Pillars hold two 3 mm plates of a drone's body 45 mm apart, eight to an aircraft and 1,200 a year. Each takes an M3 screw at both ends that enters by 7 mm, and on four of them the upper screw also clamps a radio deck, whose landing load presses two of these with about 112 N each and pulls the other two with about 62 N. Printed bulkheads and shells with 6.4 mm bores slide down over the pillars from above. The screws are undone for service, outdoors and in damp air.

The landing load is small: over the 21 mm² left round an M3 thread, 112 N is about 5 MPa. What counts is equal length, a thread that survives being undone, and an outside that lets the printed pieces slide. I turn it from 6061-T6 bar, 6 mm round and 45 long; a hexagon with walls as thick would jam in the 6.4 mm bores.

Both ends are tapped M3, 9 mm deep, for screws that enter 7, and the core hole runs 2 mm further for the tap. The ends keep 21.5 mm of solid bar between them. A 0.3 mm edge break at each end helps the bulkheads start over it. Anodising keeps the damp off.

The part in FreeCAD (millimetres):

```python
"""Standoff."""

import FreeCAD as App
import Part
from FreeCAD import Vector

POST_H = 45
POST_D, POST_THREAD, TAP_RUN_OUT, PILLAR_EDGE = 6, 9, 2, 0.3


def turned(profile):
    """Revolves a profile of (radius, z) about z."""
    points = [Vector(r, 0, z) for r, z in profile]
    face = Part.Face(Part.makePolygon(points + points[:1]))
    return face.revolve(Vector(0, 0, 0), Vector(0, 0, 1), 360)


edge, core, depth = PILLAR_EDGE, 2.5, POST_THREAD + TAP_RUN_OUT
half = turned([(0, depth + 0.75), (core / 2, depth), (core / 2, POST_THREAD), (1.5, POST_THREAD), (1.5, 0), (POST_D / 2 - edge, 0), (POST_D / 2, edge),
               (POST_D / 2, POST_H / 2), (0, POST_H / 2)])
piece = half.fuse(half.mirror(Vector(0, 0, POST_H / 2), Vector(0, 0, 1)))

result = piece
Part.show(result)
```
